A robot joint has a strain wave gear in front and a motor behind. This part closes the gear's grease space and carries the front end of the motor shaft. Each robot has two: 600 a year.

Datum is the gear's rear face, with rearward positive. The gear is 142 mm across and sits in a housing bore of 142.02 mm; this part shares that bore. Twelve M5 screws on a 132 mm circle come through the gear and go on into a ledge of the housing behind. The shaft is 30 mm in diameter. Its bearing, 30 x 42 x 7 mm, starts at 5 mm, and its shaft seal, 30 x 37 x 4 mm, starts at 0. The motor's windings lie outside a 66 mm circle from 6.5 mm on, and its rotor starts at 12.5 mm.

Joint torque passes from gear to housing through this part: up to 330 N m from the motor, and up to 620 N m for a moment when the brake catches a moving joint and its clutch slips. Shaft and gear must be closely concentric.

Concentricity decides the process. The 142 mm rim and the bearing seat are turned in one chucking, so their error is only the lathe's. The rim fits the gear's own bore with 0.02 mm clearance, which puts shaft and gear on one axis.

The plate is 5 mm thick and is clamped between gear and ledge. At the screw circle 620 N m makes 620 / 0.066 = 9.4 kN, or 780 N for each of the twelve screws, carried by friction between the faces. An M5 screw of class 8.8 clamps with about 7 kN, so a friction of 780 / 7000 = 0.11 is enough. Clean, dry faces give about 0.15, so the gear's grease must be kept off them. The screws pass through 5.5 mm holes. 6061-T6 suffices, since the plate is loaded mainly in compression.

A hub 48 mm across holds the bearing over its full 7 mm and stays inside the windings. Its seat is 42.02 mm, so the outer ring slides in and is bonded. The seal sits in a 37 mm seat at the gear's side, with a 1 mm lip between it and the bearing.

CAD program (build123d, mm):

```python
"""Large bearing plate. z = 0 is the gear's front face; the datum, the gear's rear face, lies at z = 42, and +z points rearward."""

from collections import namedtuple
from functools import cache
from math import cos, pi, radians, sin
from build123d import *

FIXED_SCREWS = 12
STAR_T = 1.5
PIN_FLOOR = 1
CLUTCH_PLATE_T = 1.5
LINING_T = 0.8
PRESSURE_PLATE_T = 1
CABLE_TUBE_WALL = 0.5
CABLE_BUSH_T = 1.4
TAIL_BEARING_W = 4
BOARD_PILLAR = 13
NONIUS_DROP = 1.3
NONIUS_T = 1.7
POLE_PAIR = 4
HEAVY_BUS = 6.7
PITCH = {3: 0.5, 4: 0.7, 5: 0.8, 6: 1, 8: 1.25, 10: 1.5, 12: 1.75}
CLEAR = {3: 3.4, 4: 4.5, 5: 5.5, 6: 6.6, 8: 9}


class Module:
    """One joint size. z runs along the joint's axis from the face that it is bolted to, x toward its side port."""

    def __init__(self, **sizes):
        self.__dict__.update(sizes)
        s = self
        s.port_r = s.r - 0.3
        s.room_r = s.r - s.wall
        s.cap_screw_r = s.room_r - 4
        s.seat_z = s.gear_l + s.plate_t
        s.front_z = s.gear_l + s.motor_seal[2] + 1
        s.stack_z = s.front_z + s.bearing_w + 0.5
        s.rear_z = s.stack_z + s.stack + s.winding + 1.5
        s.deck_z = s.rear_z + s.bearing_w + 6
        s.clutch_z = s.deck_z - CLUTCH_PLATE_T
        s.star_z = s.deck_z + LINING_T
        s.pressure_z = s.star_z + STAR_T + LINING_T
        s.discs_z = [s.pressure_z + PRESSURE_PLATE_T + k * s.disc.t for k in range(s.discs)]
        s.hub_z = s.discs_z[-1] + s.disc.fitted
        s.board_z = s.deck_z + BOARD_PILLAR
        s.encoder_z = s.board_z - 3.6
        s.tail_bearing_z = s.encoder_z - TAIL_BEARING_W
        s.pilot_d, s.pilot_z = s.tail_d + 0.5, s.deck_z + 1.5
        s.thread_z, s.nut_z, s.tail_z = s.pilot_z + 0.8, s.pilot_z + 1.1, s.tail_bearing_z - 0.3
        s.boss_z = -s.flange_t - s.output_seal[2] - 2
        s.tube_z, s.tube_bore = s.boss_z + CABLE_BUSH_T + 0.8, s.tube_d - 2 * CABLE_TUBE_WALL
        s.guide_l = s.deck_z - s.rear_z - PIN_FLOOR
        s.code_r = s.code_pairs * POLE_PAIR / (2 * pi)
        s.pin_r = s.star_r + 2
        s.shaft_bore = s.tube_d + 1.5
        s.nonius_z = s.board_z - NONIUS_DROP - NONIUS_T
        s.flat_x = s.board_r - 5
        s.clip_x = s.sleeve_r + 4.5
        s.notch_w = s.r / 3 + 1


Disc = namedtuple("Disc", "d bore t free fitted")
WIDE_DISC = Disc(46.5, 30.5, 0.6, 1.5, 0.85)
LARGE = Module(
    name="Large", r=75, wall=4, tee=89.3, port=89, blend=11, gap=8.5, skirt=5.5, rim=143, slope=18,
    crown=177, tilt=6, crown_r=10, cap_wall=2.5, cap_screws=5, band=11, cone=8,
    flange_r=72.5, flange_t=6, bolt=6, bolt_l=16, bolts=10, bolt_r=65, keyhole=12.4, port_bore=59, port_ring=22, lock_angle=276,
    gear=32, gear_d=142, gear_l=42, spline_d=110, spline_l=17, pitch_d=80, hat_t=3, gear_grams=2940,
    screw=5, fixed_r=66, fixed_l=40, out_r=50, out_l=40, plate_t=5, ledge_t=11,
    stator_d=100, stator_bore=66, stack=34, winding=6, sleeve_r=55, stator_grams=1080, rotor_grams=540, motor="3.7 N m",
    bearing="6806", shaft_d=30, bearing_d=42, bearing_w=7, motor_seal=(30, 37, 4), output_seal=(25, 32, 4), cam_d=28, tube_d=20,
    tail_bearing="6704", tail_bearing_d=27, tail_d=24, neck_d=30, lining_d=44, disc=WIDE_DISC, discs=2, pin="Long", guide_d=14,
    star_r=35, pillar_r=44, lead_r=43, lead_hole=11, board_r=56, code_pairs=32,
    pole=1.5, nonius_r=17, spanner_r=17, bus_x=28, signals_y=-8, bus_hole=16, bus={"tube": HEAVY_BUS, "port": HEAVY_BUS},
    torque=(280, 330), speed=120, motor_plug="Mega-Fit", motor_pins="UVW", motor_at=(-22, 32), motor_amps=15)
DOWN = (0, 0, -1)
Bore = namedtuple("Bore", "at along d depth kind pitch", defaults=("drill", None))


def polar(r, angle, *z):
    return (r * cos(radians(angle)), r * sin(radians(angle)), *z)


def spaced(count, first=None):
    """Angles of a bolt circle; it straddles the x axis unless the first is given."""
    return [(180 / count if first is None else first) + 360 * k / count for k in range(count)]


def chamfered(corners):
    """An outline whose corners (a, b, size) are broken by that size."""
    points = []
    for k, corner in enumerate(corners):
        here = Vector(corner[:2])
        sides = [Vector(corners[(k + step) % len(corners)][:2]) - here for step in (-1, 1)]
        spots = [here + side.normalized() * corner[2] for side in sides] if len(corner) > 2 else [here]
        points += [(round(p.X, 4), round(p.Y, 4)) for p in spots]
    return points


def outline(corners):
    """A face whose corners (x, y, radius) are rounded."""
    with BuildSketch() as sketch:
        with BuildLine():
            Polyline([c[:2] for c in corners], close=True)
        make_face()
        for corner in corners:
            if len(corner) > 2:
                fillet(sketch.vertices().sort_by_distance((*corner[:2], 0))[0], corner[2])
    return sketch.sketch


def turned(profile):
    """The body of an (r, z) profile about the z axis."""
    with BuildPart() as body:
        with BuildSketch(Plane.XZ):
            add(outline(chamfered(profile)))
        revolve(axis=Axis.Z)
    return body.part


def joined(*bodies, less=(), holes=()):
    """Bodies added to each other, less others, then drilled."""
    with BuildPart() as body:
        add(bodies)
        if less:
            add(less, mode=Mode.SUBTRACT)
        drill(holes)
    return body.part


def tap_drill(hole):
    """Size and depth of the drilling under a thread or a reamer."""
    if hole.kind == "ream":
        return hole.d - 0.2, hole.depth + 1
    pitch = hole.pitch or PITCH[hole.d]
    return round(hole.d - pitch + 0.001, 1), hole.depth + 1.6 * pitch


@cache
def hole_body(d, depth, kind, pitch):
    profile = [(0, 0), (d / 2, 0), (d / 2, depth)]
    if kind == "tap":
        core, deep = tap_drill(Bore(None, None, d, depth, kind, pitch))
        profile += [(core / 2, depth), (core / 2, deep)]
    return turned([*profile, (0, profile[-1][1])])


def drill(holes):
    """Takes the holes out of the part that is being built."""
    if holes:
        add([facing(h.at, h.along) * hole_body(*h[2:]) for h in holes], mode=Mode.SUBTRACT)


def facing(at, way):
    return Plane(origin=at, z_dir=way).location


def bearing_plate_profile(s):
    """Plate and gear share one bore, H6/h5 and gauged, 0.02 clear. The bearing's outer ring slides in, and is bonded."""
    rim, seat, seal, top = s.gear_d / 2, s.bearing_d / 2 + 0.01, s.motor_seal[1] / 2, s.front_z + s.bearing_w
    return [(seal, s.gear_l, 0.4), (rim, s.gear_l, 0.3), (rim, s.seat_z, 0.5), (seat + 3, s.seat_z), (seat + 3, top, 0.4), (seat, top, 0.4),
            (seat, s.front_z), (seal - 1, s.front_z), (seal - 1, s.front_z - 1), (seal, s.front_z - 1)]


def bearing_plate_holes(s):
    return [Bore(polar(s.fixed_r, a, s.seat_z), DOWN, CLEAR[s.screw], s.plate_t) for a in spaced(FIXED_SCREWS, 0)]


s = LARGE

result = joined(turned(bearing_plate_profile(s)), holes=bearing_plate_holes(s))
```
